Two round ultrasonic transducers look out of the front of a school robot, each from a barrel. Between each transducer and its barrel's mouth we want a trim ring that hides the metal rim and closes the gap to small fingers.

Along the barrel's axis, from its front face: the mouth is 15.5 mm across and 1 mm deep. Behind it the barrel widens to 16.3 mm. The transducer, 16 mm across with a sounding opening of 12.6 mm, stops 2 mm behind the front face. It goes in after the ring and stays there.

Leave at least 10 mm free for the sound. Nothing may stand out of the barrel. There is no load beyond a poking finger. Quantity: 6,000 a year, two per robot.

The ring is put in from behind and trapped, so it needs a step but no fastening. I mould it in ABS.

A flange 16 mm across and 1 mm thick fills the space between the mouth's lip and the transducer. It can't pass the 15.5 mm mouth, and the transducer behind it keeps a finger from pushing it in. A spigot of 15.1 mm stands in the mouth with 0.2 mm of play round it, and ends 0.1 mm behind the barrel's front face.

The bore is 11.6 mm. It covers the metal rim and leaves more than the 10 mm asked for the sound.

A small flat on the flange's edge takes the gate, so its mark stays within the round outline and out of sight. The shape leaves a simple two-plate mould, parted at the flange's back.

The part in CadQuery (millimetres):

```python
"""Eye ring. It looks to +z; the flange stands on z = 0."""

import cadquery as cq

EYE_LIP = 1
RING_D, RING_BORE, RING_FLANGE_T = 15.1, 11.6, 1
SONAR_D = 16

# a flat for the gate's mark
flat = (
    cq.Workplane("XY", origin=(RING_D / 2 + 0.1, 0, 0))
    .box(SONAR_D, SONAR_D, RING_FLANGE_T, centered=(False, True, False))
)

ring = (
    cq.Workplane("XY")
    .circle(SONAR_D / 2)
    .extrude(RING_FLANGE_T)
    .union(cq.Workplane("XY").circle(RING_D / 2).extrude(RING_FLANGE_T + EYE_LIP - 0.1))
    .cut(flat)
    .cut(cq.Workplane("XY").circle(RING_BORE / 2).extrude(RING_FLANGE_T + EYE_LIP))
)

result = ring
```
